Two angular contact bearings, 17 × 40 × 12 mm, stand back to back on a 17 mm gear shaft in a robot's wrist, and this piece keeps their inner rings apart. The gap is 20 mm, set by a companion spacer of 33 mm bore between the outer rings, and a lock nut clamps the inner rings and this piece against a shoulder, so any difference in length changes the bearings' preload. It turns with the shaft in grease, must bear up to 10 kN of clamping force from the nut, and is needed 3,000 times a year.

Length is the only critical size. The ring is turned 20 mm long, and at assembly it is lapped to match its companion. Matching the pair is easier than holding both to a micrometre tolerance, and it gives the preload directly.

The bore is 17.1 mm: it slides on freely, and the shaft still keeps it central. The outside is 23 mm, so it bears on the inner rings and stays 5 mm clear of the standing spacer all round.

With edges broken by 0.5 mm, about 123 mm² of face remains. At 10 kN that is 81 MPa, which C45 carries unhardened.

CAD program (FreeCAD, mm):

```python
"""Inner spacer."""

import FreeCAD as App
import Part
from FreeCAD import Vector

BREAK = 0.5  # chamfer of turned edges

DRIVE_BEARING = (17, 40, 12)
SPACER_LENGTH = 20

piece = Part.makeCylinder(23 / 2, SPACER_LENGTH)
piece = piece.cut(Part.makeCylinder((DRIVE_BEARING[0] + 0.1) / 2, SPACER_LENGTH))
piece = piece.makeChamfer(BREAK, [e for e in piece.Edges if isinstance(e.Curve, Part.Circle)])

result = piece
Part.show(result)
```
